An upright hydraulic oil tank, 260 mm wide, 125 mm deep and 475 mm high with 2 mm walls, needs a bottom that also fastens it to a shelf in a truck's pump bay; full, it weighs about 25 kg. Measured from the tank's centre, the 16 mm shelf has M8 threads 90 mm to each side and 80 mm to the front, and a 30 mm hole 60 mm to the left and 45 mm to the rear, through which an M12 drain plug must be reached from below. The shelf ends 97 mm in front of the centre, a wall stands 155 mm to the right and the pump's bracket 142 mm to the left. Sixty trucks a year use one each.

The drain plug and the fixing screws both want a stiff bottom under thin walls. A 10 mm plate of S235 gives the M12 plug a full thread without a welded boss, and it serves as the mounting foot as well.

The plate is 270 × 162.5 mm, laser-cut. On three sides it stands 5 mm past the walls, enough to lay an outside weld. At the front it stands out 32.5 mm and carries two 9 mm holes for the shelf screws. Their centres are 17.5 mm from the wall, so an M8 head keeps 11 mm for the weld and the key. Two screws on one side are enough for 25 kg that rests on the shelf with its whole base.

The drain hole is drilled and tapped over the hole in the shelf.

The part in OpenSCAD (millimetres):

```openscad
// Tank floor.

$fn = 96;

PASS_8 = 9;
TANK_W = 260;
TANK_D = 125;
TANK_PLATE = 10;
TANK_FEET = [for (x = [-90, 90]) [x, -80]];
TANK_DRAIN = [60, 45];

eps = 0.01;


module rect(x0, x1, y0, y1, r) {
    offset(r = r)
        offset(delta = -r)
            translate([x0, y0])
                square([x1 - x0, y1 - y0]);
}

module holes(d, points) {
    for (p = points)
        translate([p[0], p[1], -eps])
            cylinder(d = d, h = TANK_PLATE + 2 * eps);
}


difference() {
    linear_extrude(height = TANK_PLATE)
        rect(-TANK_W / 2 - 5, TANK_W / 2 + 5, -95, TANK_D / 2 + 5, 6);
    holes(PASS_8, TANK_FEET);
    holes(12, [TANK_DRAIN]);
}
```
